Background: an orange warning light for the roof of a toy vehicle, for children from three years. It is the smallest piece that they can get hold of, so it must pass the 90 N pull test, straight up. Datum: the top of its pad on the roof.

- Pad: metal, 4 mm across and 1.5 mm thick, with a 2.6 mm hole.
- Below the pad: a recess 4.2 mm across, with a bar crossing it 2.3 mm under the datum, which must not be touched.
- It should look like a lit lamp in daylight, without any lamp in it.
- Height above the pad: up to 4 mm.
- No sharp edges, even after falls.
- 60,000 a year.

The pull decides this piece. Polycarbonate is strong enough for a thin peg, and tinted orange it glows in daylight without a lamp.

A 2.4 mm peg fits the hole with 0.2 mm to spare. At 90 N it carries 90 / 4.5 mm² = 20 MPa, about a third of the material's yield. Its end is heat-staked under the pad into a head 3.8 mm across and 0.6 mm thick. The shear round the peg is again about 20 MPa. The head ends 2.1 mm below the datum, so it stays 0.2 mm clear of the bar, and it fits the recess.

Above the pad stands a solid body 3.4 mm across and 3 mm high. It tapers slightly, so that it leaves the mould, and has a 0.7 mm round at the top, which makes it hard to grip and leaves no sharp edge. The mould parts at the foot, where the line is least seen.

The part in CadQuery (millimetres):

```python
"""Beacon."""

import cadquery as cq

PEG_D = 2.4
BEACON_D = 3.4
BEACON_H = 3
BEACON_PAD = 1.5


def stud(d, top, grip):
    """A stud that hangs from top through the grip, with its staked head."""
    head, spread = d / 4, 1.6
    return (
        cq.Workplane("XY", origin=(0, 0, top))
        .circle(d / 2)
        .extrude(-grip)
        .faces("<Z")
        .workplane()
        .circle(d * spread / 2)
        .extrude(head)
    )


beacon = (
    cq.Workplane("XZ")
    .polyline([(0, 0), (BEACON_D / 2, 0), (BEACON_D / 2 - 0.2, BEACON_H), (0, BEACON_H)])
    .close()
    .revolve(360, (0, 0), (0, 1))
    .edges(">Z")
    .fillet(0.7)
    .union(stud(PEG_D, 0, BEACON_PAD))
)

result = beacon
```
